The lifting arm of a panel lifter tilts on two short pivots, one on each side, and this is the bearing in each of the arm's lugs. Crews turn it by hand through 83 degrees, a few dozen times a day, in dust and rain with only grease for a seal.

The lug is 12 thick with a 36 mm bore. A fixed steel sleeve of 29.6 diameter passes through it. Inboard, a 44 mm boss faces the lug at a distance of 4.5 mm; that gap also has to hold a 2 mm shim, 30 x 42, with some play left over. Each side carries 2.4 kN in use and 4 kN in the proof test, and the arm can lean sideways against the boss. Eighty a year.

Slow turning, dirt and occasional grease suit a plain bronze bearing better than a rolling one, which would need real seals. The bush is phosphor bronze, with bore and outside turned in one chucking so that they run true.

The bore is turned to 30 mm, 0.4 mm over the sleeve. Pressing the bush into the lug closes it by about 0.07 mm, so a play of about 0.33 mm is left. That lets two separately bolted pivots turn without binding when the welded arm is slightly out of line. Over about 13 mm of length, 2.4 kN presses with 6 MPa and the proof load with 10 MPa.

The sideways lean needs a face as well, so there is a flange 44 in diameter and 2 thick on the inboard side. With the 2 mm shim it leaves 0.5 mm of the 4.5 mm gap. The 12 mm body is as long as the lug is thick and 0.08 mm over its bore, so it presses in and stays.

The model, in build123d:

```python
"""Pivot bush."""

from build123d import *

BOSS_D = 44
PIVOT_D = 30
BUSH_D = 36
BUSH_FLANGE = 2
LUG_T = 12


def turned(profile, mode=Mode.ADD, at=Location()):
    """Revolves the points (radius, z) about z."""
    with BuildSketch(Plane(at * Location(Plane.XZ))) as outline:
        Polygon(*profile, align=None)
    revolve(outline.sketch, Axis(at.position, Plane(at).z_dir), mode=mode)


def collar_profile(collar, height, spigot, length, bore):
    """A collar on z = 0 with a chamfered spigot below it."""
    c, s, b = collar / 2, spigot / 2, bore / 2
    outside = [(s - 0.5, -length), (s, 0.5 - length), (s, 0), (c, 0), (c, height - 0.5), (c - 0.5, height)]
    return outside + ([(b + 0.5, height), (b, height - 0.5), (b, 0.5 - length), (b + 0.5, -length)] if bore else [(0, height), (0, -length)])


BUSH_PROFILE = collar_profile(BOSS_D, BUSH_FLANGE, BUSH_D + 0.08, LUG_T, PIVOT_D)

with BuildPart() as bush:
    turned(BUSH_PROFILE)

result = bush.part
```
